People fill this cleaning robot's tank through its top, often with wet hands, and then hang the robot on a window in any attitude. The closure must keep the water in, open with a fingernail and never get lost. Datum: the centre of the filler pocket's floor, with x along the pocket.

- Pocket: 33.4 x 15.8 mm at its mouth, round ends, 2 mm deep, sides leaning in 5 degrees. Nothing may stand above its mouth.
- Filling hole: 10 mm across, at x = -4.
- Second hole, free for holding the closure: 3 mm across, at x = 10.
- Both go through a floor 2 mm thick. Just under it, 10.9 mm of width is free across the pocket.
- The water's head is only a few centimetres. The liquid is water with household glass cleaner.
- It is opened at every filling, and must swing clear of the hole while it stays attached.
- Yearly need: 100,000.

Sealing, bending and holding on are all jobs for rubber, so one piece of silicone does them. It withstands water and cleaner, and it bends again and again as a hinge.

The stopper is 10.5 mm across in a 10 mm hole. It is hollow, with a wall of about 2 mm, so it gives way when pushed in and presses outward afterwards. Its lower 1.6 mm taper to 9 mm, to find the hole.

The tether is a 3.4 mm stud with a 4.4 mm barb, which is pushed through the 3 mm hole once and stays there. The flap between them is 1.9 mm thick, 0.1 mm below the pocket's mouth, and 14.6 mm wide. At the stopper's end it narrows to a round tab, which leaves room in the pocket for a fingernail. A shallow dimple over the stopper shows where to press.

It is pressed in a mould that parts under the flap. The barb is an undercut, but silicone strips out of it.

The part in FreeCAD (millimetres):

```python
"""Fill plug."""

import math
import FreeCAD as App
import Part
from FreeCAD import Vector

WALL = 2.0
SHOULDER_Z = 50.5
FILLER_POCKET = (33.4, 15.8)
FILLER_X = -4.0
FILLER_D, TETHER_X, TETHER_D, POCKET_Z = 10.0, 10.0, 3.0, SHOULDER_Z - 2


def tan(degrees):
    return math.tan(math.radians(degrees))


def cones(places, z0, d0, z1, d1):
    (z0, d0), (z1, d1) = sorted([(z0, d0), (z1, d1)])
    if d0 == d1:
        return [Part.makeCylinder(d0 / 2, z1 - z0, Vector(x, y, z0)) for x, y in places]
    return [Part.makeCone(d0 / 2, d1 / 2, z1 - z0, Vector(x, y, z0)) for x, y in places]


def bores(places, mouth, end, d, draft=0.0):
    """Round holes, d across at their mouths."""
    return cones(places, mouth, d, end, d - 2 * abs(end - mouth) * tan(draft))


def arc(centre, r, start, end):
    """The shorter arc from start to end."""
    middle = centre + ((start + end) * 0.5 - centre).normalize() * r
    return Part.Arc(start, middle, end).toShape()


def make_flap(end, width, tab_r, height):
    """A slot with a round tab, their inner corners filleted."""
    r, tab_x, fillet_r = width / 2, -9.6, 2
    slot_c, tab_c = Vector(FILLER_X, 0, 0), Vector(tab_x, 0, 0)
    # centre of the fillet that touches both the slot's end and the tab
    gap = FILLER_X - tab_x
    dx = (gap**2 + (r + fillet_r)**2 - (tab_r + fillet_r)**2) / (2 * gap)
    dy = math.sqrt((r + fillet_r)**2 - dx**2)

    sides, tab_ends = [], []
    for side in (1, -1):
        corner = Vector(FILLER_X, side * r, 0)
        fillet_c = Vector(FILLER_X - dx, side * dy, 0)
        on_slot = slot_c + (fillet_c - slot_c) * (r / (r + fillet_r))
        on_tab = tab_c + (fillet_c - tab_c) * (tab_r / (tab_r + fillet_r))
        sides.append([
            Part.LineSegment(Vector(end - r, side * r, 0), corner).toShape(),
            arc(slot_c, r, corner, on_slot),
            arc(fillet_c, fillet_r, on_slot, on_tab),
        ])
        tab_ends.append(on_tab)
    slot_end = Part.Arc(Vector(end - r, -r, 0), Vector(end, 0, 0), Vector(end - r, r, 0)).toShape()
    tab = Part.Arc(tab_ends[0], Vector(tab_x - tab_r, 0, 0), tab_ends[1]).toShape()
    wire = Part.Wire([slot_end] + sides[0] + [tab] + sides[1][::-1])
    return Part.Face(wire).extrude(Vector(0, 0, height))


def make_fill_plug():
    """z = 0 is the floor of the filler's pocket."""
    height, width, tab_r = SHOULDER_Z - POCKET_Z - 0.1, FILLER_POCKET[1] - 1.2, 5.2
    end, stopper = FILLER_POCKET[0] / 2 - 0.6, [(FILLER_X, 0)]
    plug = make_flap(end, width, tab_r, height)
    plug = plug.cut(cones(stopper, height, 8, height - 0.6, 6.6))
    # hollow stopper, and a barbed stud that tethers the plug
    plug = plug.fuse(
        cones(stopper, 0, FILLER_D + 0.5, -WALL - 0.4, FILLER_D + 0.5)
        + cones(stopper, -WALL - 0.4, FILLER_D + 0.5, -WALL - 2, FILLER_D - 1)
    )
    plug = plug.cut(bores(stopper, -WALL - 2, -0.3, FILLER_D - 3.6, 3))
    plug = plug.fuse(
        cones([(TETHER_X, 0)], 0, TETHER_D + 0.4, -WALL, TETHER_D + 0.4)
        + cones([(TETHER_X, 0)], -WALL, TETHER_D + 1.4, -WALL - 2.4, TETHER_D - 1)
    )
    return plug.removeSplitter()


result = make_fill_plug()
Part.show(result)
```
